Please design the branch that connects a vacuum gauge to the suction line inside a small pump. It goes on a brass tail that points down from the gauge's hexagonal connector. Datum: the hexagon's underside, on the tail's axis. The tail is 9 mm long. Its first 5 mm are knurled, 6.6 mm across; the rest is 6.4 mm, with an O-ring of 1.5 mm cord in a groove 4.2 mm across, centred 7 mm down. The hexagon stops at any angle when tightened, yet the two hoses must leave level, 90° apart, each 45° from the direction of the motor. The motor's end stands 23 mm from the axis, and the box's floor lies 21 mm down. Hoses are soft, 5 mm bore and 8 mm outside. Keep at least 3 mm clear bore. The line carries moist air at 5 to 40 °C, down to −70 kPa gauge. Yearly need: 3,000.

Because the hexagon can stop anywhere, the tee has a plain round socket: it is aimed first, then pressed on. The knurl is 0.1 mm larger than the 6.5 mm socket and bites into it. PP suits moist air and moulds in one piece with its nozzles.

A moulded socket needs draft, but the O-ring wants a straight bore. I mould it undersize and ream it to 6.5 mm, 9.5 mm deep. That leaves 1.15 mm for the 1.5 mm cord, a squeeze of 23%. The mouth opens to 7.5 mm to lead the ring in.

The nozzles sit 11.5 mm down, so their bores open below the tail's end. Each has one 6.5 mm barb with a 5.7 mm waist behind it, where the 5 mm hose closes in. The mould parts through both nozzle axes, so the barbs release. The bores taper from 3.6 mm but stay above 3 mm. At 15.5 mm tall, the tee clears the floor by 5.5 mm.

The part in OpenSCAD (millimetres):

```openscad
// Gauge tee.

$fn = 96;

FINE_DRAFT = 0.6;
BARB_ROOT = 5.7;
TAIL_D = 6.5;
TAIL_L = 9;
TEE_D = 10.6;
TEE_H = 15.5;
TEE_PORT = -11.5;
TEE_REACH = 20;
TEE_FORK = 90;
NOZZLE_D = 6.5;
NOZZLE_BORE = 3.6;

reamed = true;
eps = 0.01;

function slope(length, angle = FINE_DRAFT) = length * tan(angle);

// A body of revolution about Z from its half section [r, z].
module turned(points) {
    rotate_extrude() polygon(points);
}

// The upright body, widest at the ports, that narrows toward both ends.
module body() {
    r = TEE_D / 2;
    turned([
        [0, -TEE_H],
        [r - slope(TEE_H + TEE_PORT), -TEE_H],
        [r, TEE_PORT],
        [r - slope(-TEE_PORT), 0],
        [0, 0]
    ]);
}

// A hose nozzle along X with a waist behind its barb.
module nozzle(root, tip) {
    r = NOZZLE_D / 2;
    waist = BARB_ROOT / 2;
    rotate([0, 90, 0])
        turned([
            [0, root],
            [r, root],
            [r, tip - 9],
            [waist, tip - 8],
            [waist, tip - 4.2],
            [r, tip - 4],
            [r - 0.55, tip],
            [0, tip]
        ]);
}

// A cored hole along X that narrows from the tip toward its end.
module nozzle_bore(end, tip) {
    r = NOZZLE_BORE / 2;
    rotate([0, 90, 0])
        turned([
            [0, end],
            [r - slope(tip - end), end],
            [r, tip],
            [r, tip + eps],
            [0, tip + eps]
        ]);
}

// The socket as it is moulded, with a lead-in for the O-ring.
module tee_socket() {
    r = TAIL_D / 2 - 0.1;
    bottom = TEE_PORT - 2;
    turned([
        [0, eps],
        [r + 0.6, eps],
        [r + 0.6, 0],
        [r, -1.2],
        [r + slope(bottom), bottom],
        [0, bottom]
    ]);
}

module tee_legs() {
    for (angle = [0, TEE_FORK])
        translate([0, 0, TEE_PORT]) rotate([0, 0, angle]) children();
}

difference() {
    union() {
        body();
        tee_legs() nozzle(0, TEE_REACH);
    }
    tee_legs() nozzle_bore(0, TEE_REACH);
    tee_socket();
    if (reamed)
        translate([0, 0, -TAIL_L - 0.5])
            cylinder(d = TAIL_D, h = TAIL_L + 0.5 + eps);
}
```
